Each wheel of a line-rolling drone turns on an axle between two 3 mm laminate plates, and each plate needs a seat for a 6000 bearing (10 x 26 x 8 mm). The plate has a 32.3 mm hole and three 3.4 mm holes on a 26 mm radius, 120 degrees apart. The bearing's outer face belongs 1 mm outside the plate's outer face. On one side of the wheel a 0.9 mm spring washer sits outside the bearing instead, pressing with 40 N, so outer rings must slide in. The load is 92 N across the axle when one wheel carries the craft. The wheel's hub leaves 13 mm free inside the plate, and a 20 mm coupling starts 5 mm outside it. On the coupling's side, the screws through the three small holes also hold the gear motor's three stays, 6 mm across, against the outside of the seat's part. One design should serve both sides, 120 a year.

Laminate is too thin and soft to seat a bearing, so a milled 6061 block spreads the load. Boss, flange and seat are cut in one set-up, which keeps them concentric.

- **Boss:** 32 mm across, fitting the plate's hole. It stands 8.5 mm in from the flange, so 5.5 mm shows inside the plate, well within the 13 mm.
- **Seat:** 26.01 mm, a sliding fit, 9.5 mm deep and open toward the wheel. That holds the 8 mm bearing, with or without the 0.9 mm washer. The wall is 3 mm, and 92 N over 26 x 8 mm is only 0.44 MPa.
- **Lip:** 2 mm thick with a 22 mm opening. It stops the outer ring and leaves the inner ring free.
- **Flange:** 3 mm thick, with three lobes that reach the screws, drawn in to a radius of 19 mm between them.

The part in build123d (millimetres):

```python
"""Bearing block."""

import math
from build123d import *

CLEAR = {2: 2.2, 2.5: 2.9, 3: 3.4, 4: 4.5, 5: 5.5, 6: 6.6}  # clearance holes
PLATE = 3
TOWER_HALF = 25
BEARING_Z, BEARING_D, BEARING_W, BLOCK_BOSS, BLOCK_T = 21, 26, 8, 32, 3  # 6000 bearings
BEARING_SEAT = BEARING_D + 0.01
BLOCK_LIP = 22
LEAD_IN = 0.5
SEAT_END = BEARING_Z + BEARING_W
SEAT_DEPTH = 9.5
CHEEK_OUT = TOWER_HALF + PLATE
STAY_R = 26
STAY_ANGLE = 68
STAYS = [(STAY_R * math.cos(math.radians(STAY_ANGLE + 120 * k)), STAY_R * math.sin(math.radians(STAY_ANGLE + 120 * k))) for k in range(3)]


def facing(origin, way, x_dir=None):
    """A place whose z axis points that way."""
    return Location(Plane(origin, x_dir=x_dir, z_dir=way))


def belt(circles):
    """The outline of a band drawn round circles (x, y, r), given anticlockwise."""
    pairs = list(zip(circles, circles[1:] + circles[:1]))
    normals = [math.atan2(b[1] - a[1], b[0] - a[0]) - math.acos((a[2] - b[2]) / math.dist(a[:2], b[:2])) for a, b in pairs]
    on = lambda c, t: (c[0] + c[2] * math.cos(t), c[1] + c[2] * math.sin(t))
    with BuildSketch() as sketch:
        with BuildLine():
            for (a, b), t, after in zip(pairs, normals, normals[1:] + normals[:1]):
                Line(on(a, t), on(b, t))
                ThreePointArc(on(b, t), on(b, t + (after - t) % math.tau / 2), on(b, after))
        make_face()
    return sketch.sketch


DOWN = (Align.CENTER, Align.CENTER, Align.MAX)


def three_lobes(lobe, waist):
    """A plate that reaches the three stays, with a swelling between each two."""
    return belt([circle for x, y in STAYS for circle in ((x, y, lobe), (0, 0, waist))])


inner = SEAT_END - SEAT_DEPTH - CHEEK_OUT
with BuildPart() as block:
    with BuildSketch():
        add(three_lobes(5, 19))
        with Locations(*STAYS):
            Circle(CLEAR[3] / 2, mode=Mode.SUBTRACT)
    extrude(amount=BLOCK_T)
    Cylinder(BLOCK_BOSS / 2, -inner, align=DOWN)
    with Locations(facing((0, 0, inner), (0, 0, -1))):
        CounterBoreHole(BLOCK_LIP / 2, BEARING_SEAT / 2, SEAT_DEPTH)
    chamfer(block.edges().group_by(Axis.Z)[0], LEAD_IN)

result = block.part
```
